Below the removable lower cover of an air shower's side box, a sill closes the gap to the floor and gives the cover's bottom edge something to seal on.

- Datum: the base's top, midway between the two corner posts; heights go up from there.
- The posts' ledges are 1.2 mm thick and 796 mm apart. Each has a notch 20 mm deep and 20.15 mm high, centred at height 32. The sill's front must be flush with the ledges.
- The box floor's front rim, 20 mm high, lies 1.2 mm behind the ledges' front and is joined to the sill.
- The cover's bottom edge is at 33. Its gasket, 20 mm wide, is centred at 52.
- A cove of silicone between the tread and the sill covers the sill's lowest 5.8 mm.
- Two M4 thumb screws enter at height 52, 205 mm either side of the middle. They also earth the cover.
- The blower, 375 mm high, comes out above the sill, under a strip whose lower edge is at 473.
- Wiped with 70% isopropanol.
- 800 a year.

About 27 mm of this sill stays in view at floor level, between the silicone and the cover, where the mop and the cloth go. I make it of bare 304, which also gives the thumb screws a conducting path that paint would block.

It is a flat piece, laser cut from 1.2 mm sheet with no bends. That thickness matches the posts' ledges, so the front is flush for the gasket and the back meets the floor's rim for welding.

The height is 64 mm. The gasket reaches up to 62 mm, so it lies wholly on the strip, and 473 − 64 = 409 mm stays open for the 375 mm blower.

At each end a tongue 20 mm high and 20 mm long enters the post's notch. With 0.15 mm of play it sets the height before welding, and so the height of the screws. Lengthwise each end stands back by 0.5 mm, shoulders and tongue alike, so the sill measures 795 mm between the shoulders and 835 mm over the tongues. A sill of the full 796 mm, with tongues that fill the notches' depth, would have no play, and posts folded a few tenths too deep would keep it out. The welds to the posts fill the 0.5 mm left at the shoulders and at the tongues' ends, and are ground flush for the gasket and the cloth.

Two 7.1 mm holes take pressed-in M4 standoffs, because 1.2 mm of sheet is less than two turns of an M4 thread.

The model, in build123d:

```python
"""Sill strip, drawn flat: x runs along it, y is up and its front is on z = 0.

The origin is the strip's middle, 32 above the base's top. SEAMS and the heights worked out from it count from the floor under the base.
"""

from build123d import *

HEIGHT = 2180
ROOM_D = 860
BASE_H = 55
T_FRAME = 1.2
Y_ROOM = ROOM_D / 2
STANDOFF = {3: 4.2, 4: 7.1}
TAPPING_CLEAR = 4.8
TAPPING_SLOT = 9
LEDGE_W = 32
Y_LEDGE = Y_ROOM - LEDGE_W
SEAMS = (BASE_H + LEDGE_W, 560, 1680, 1986, HEIGHT - LEDGE_W)  # middles of the ledge strips
TONGUE = 20
END_PLAY = 0.5  # lengthwise at each end, for posts folded too deep; the welds fill it
COVER_GAP, SCREW_INSET, SCREW_ROW = 1, 20, (-205, 0, 205)
Y_SCREWS = Y_ROOM - SCREW_INSET
LOWER, MIDDLE, UPPER = range(3)
COVER_Z = [(a + b) / 2 for a, b in zip(SEAMS, SEAMS[1:4])]
COVER_H = [b - a - 2 * COVER_GAP for a, b in zip(SEAMS, SEAMS[1:4])]
SIDE_SCREWS = {MIDDLE: 7, UPPER: 2}
HANGER_PITCH = 620
COVER_SLOT = (9, 5.5)  # level: it takes 2.5 of a welded box's width and racking, and 0.75 in the heights, which the strips' tongues set


def corners(size, at=(0, 0)):
    """The four corners of a rectangle."""
    return [(at[0] + i * size[0] / 2, at[1] + j * size[1] / 2) for j in (-1, 1) for i in (-1, 1)]


def pair(pitch, at=(0, 0)):
    return [(at[0] + i * pitch / 2, at[1]) for i in (-1, 1)]


def block(size, z0, z1, at=(0, 0), r=0, mode=Mode.ADD):
    """A rectangle, with corners of radius r, extruded from z0 to z1."""
    with BuildSketch(Plane((*at, z0))) as outline:
        RectangleRounded(*size, r) if r else Rectangle(*size)
    extrude(outline.sketch, amount=z1 - z0, mode=mode)


def holes(points, d, plane=Plane.XY, reach=5):
    """Holes that reach so far to each side of a plane."""
    with Locations(plane), Locations(*points):
        Cylinder(d / 2, 2 * reach, mode=Mode.SUBTRACT)


def screw_slots(points, angle=0, size=(TAPPING_SLOT, TAPPING_CLEAR)):
    """Where modules and covers meet: they take up the weldments' tolerances."""
    with BuildSketch() as outlines:
        with Locations(*points):
            SlotOverall(*size, rotation=angle)
    extrude(outlines.sketch, amount=5, both=True, mode=Mode.SUBTRACT)


def top_row(cover):
    return COVER_H[cover] / 2 + COVER_GAP - SCREW_INSET


def cover_screws(cover):
    """Screws of a cover, from its middle. The lower cover, which the suction draws shut, has four thumb screws."""
    top = top_row(cover)
    if cover == LOWER:
        return corners((2 * SCREW_ROW[-1], 2 * top))
    count = SIDE_SCREWS[cover]
    sides = [(y, top * (2 * k / (count - 1) - 1)) for y in (-Y_SCREWS, Y_SCREWS) for k in range(count)]
    return sides + [(y, z) for z in (-top, top) for y in SCREW_ROW]


def cover_hangers(cover):
    return pair(HANGER_PITCH, (0, top_row(cover)))


COVER_SCREWS = [(y, COVER_Z[cover] + z) for cover in range(3) for y, z in cover_screws(cover)]
HANGERS = [(y, COVER_Z[cover] + z) for cover in range(3) for y, z in cover_hangers(cover)]
ROOF_SCREWS = [(y, z) for y in SCREW_ROW for z in (SEAMS[3] + SCREW_INSET, SEAMS[4] - SCREW_INSET)]


def on_strip(seam, points):
    """Those of the points that lie on a seam's strip, measured from its middle."""
    return [(y, z - SEAMS[seam]) for y, z in points if abs(y) < Y_LEDGE and abs(z - SEAMS[seam]) < LEDGE_W]


seam = 0

with BuildPart() as part:
    block((2 * (Y_LEDGE - END_PLAY), 2 * LEDGE_W), 0, T_FRAME)
    block((2 * (Y_LEDGE + TONGUE - END_PLAY), TONGUE), 0, T_FRAME, r=1)
    if on_strip(seam, COVER_SCREWS):
        holes(on_strip(seam, COVER_SCREWS), STANDOFF[4])
    if on_strip(seam, HANGERS):
        screw_slots(on_strip(seam, HANGERS), size=COVER_SLOT)
    if on_strip(seam, ROOF_SCREWS):
        screw_slots(on_strip(seam, ROOF_SCREWS), 90)

result = part.part
```
